This rod links the piston of a 40 mm hydraulic cylinder to the eye that moves a grab's tine. Take the piston's seating shoulder as zero. Behind it the piston has an 18 mm bore 18 mm deep, then an M16 × 1.5 thread 26 mm long. Ahead, a gland 62 mm long with a 25 mm bore guides and seals the rod. The eye, 40 mm in diameter, has its pin axis at 194.6 mm and a 25 mm seat 15 mm short of that axis. Stroke is 105 mm, and the pins are 384 mm apart when extended. Peak loads are 31 kN pushing and 19 kN pulling, with grit and rain on the exposed length. Production needs 600 a year.

The rod must not buckle, and its surface must keep the seals alive. At 24.9 mm in diameter, even if it were this thin over the whole 384 mm between pins, its elastic buckling load would be about 266 kN. The steel would yield before that, but a push of 31 kN makes only about 64 MPa.

C45 is turned, threaded and ground. It has enough carbon to crack beside a cold weld, so it is preheated for the eye. Hard chrome follows the welding, which would otherwise burn it, and the neck by the eye is painted.

Pushing loads go through the shoulder; only pulling loads the thread. Its relief is the thinnest place, at 13.8 mm, and 19 kN makes about 129 MPa there. An O-ring groove in the 17.95 mm stub stops oil creeping past the piston's thread. The rod meets the eye's seat at 179.6 mm, which keeps the eye 7.6 mm off the gland when retracted.

CAD program (FreeCAD, mm):

```python
"""Piston rod."""

import FreeCAD as App
import Part
from FreeCAD import Vector

EDGE = 1  # chamfer and lead-in
CORD_GROOVE = 2.65
CORD_DEPTH = 1.55
RELIEF, RELIEF_DEPTH = 3, 1.1  # thread reliefs
M16_FINE = (16, 1.5, 14.5)
BASE_PIN = Vector(-76, 259, 0)
ROD_PIN = Vector(290, 374, 0)
STROKE = 105
ROD_D = 24.9
EYE_SEAT = 15
CAP_FACE = 60
PISTON_L = 44
PISTON_NOSE = 20
STUB_BORE, STUB_D, STUB_L, STUB_THREAD = 18, 17.95, 18, 24
GLAND_AT = CAP_FACE + PISTON_L - PISTON_NOSE + STROKE
CYLINDER_L = (ROD_PIN - BASE_PIN).Length
ROD_L = CYLINDER_L - EYE_SEAT - GLAND_AT


def half_section(*corners):
    """The section of a turned piece, from (diameter, z) corners."""
    points = [Vector(d / 2, 0, z) for d, z in corners]
    return Part.Face(Part.makePolygon(points + points[:1]))


def band(inner, outer, z, width):
    """The section of a plain ring or groove."""
    return half_section((inner, z), (outer, z), (outer, z + width), (inner, z + width))


def turned(section):
    """The section revolved a full turn about the Z axis."""
    return section.revolve(Vector(0, 0, 0), Vector(0, 0, 1), 360)


end, thread = -STUB_L - STUB_THREAD, M16_FINE[0]
rod = turned(half_section((0, end), (thread - 2 * EDGE, end), (thread, end + EDGE), (thread, -STUB_L), (STUB_D, EDGE - STUB_L),
                          (STUB_D, 0), (ROD_D - EDGE, 0), (ROD_D, EDGE), (ROD_D, ROD_L), (0, ROD_L)))
rod = rod.cut(turned(band(thread - 2 * RELIEF_DEPTH, ROD_D, -STUB_L - RELIEF, RELIEF)))
rod = rod.cut(turned(band(STUB_BORE - 2 * CORD_DEPTH, ROD_D, -(STUB_L + CORD_GROOVE) / 2, CORD_GROOVE)))

result = rod
Part.show(result)
```
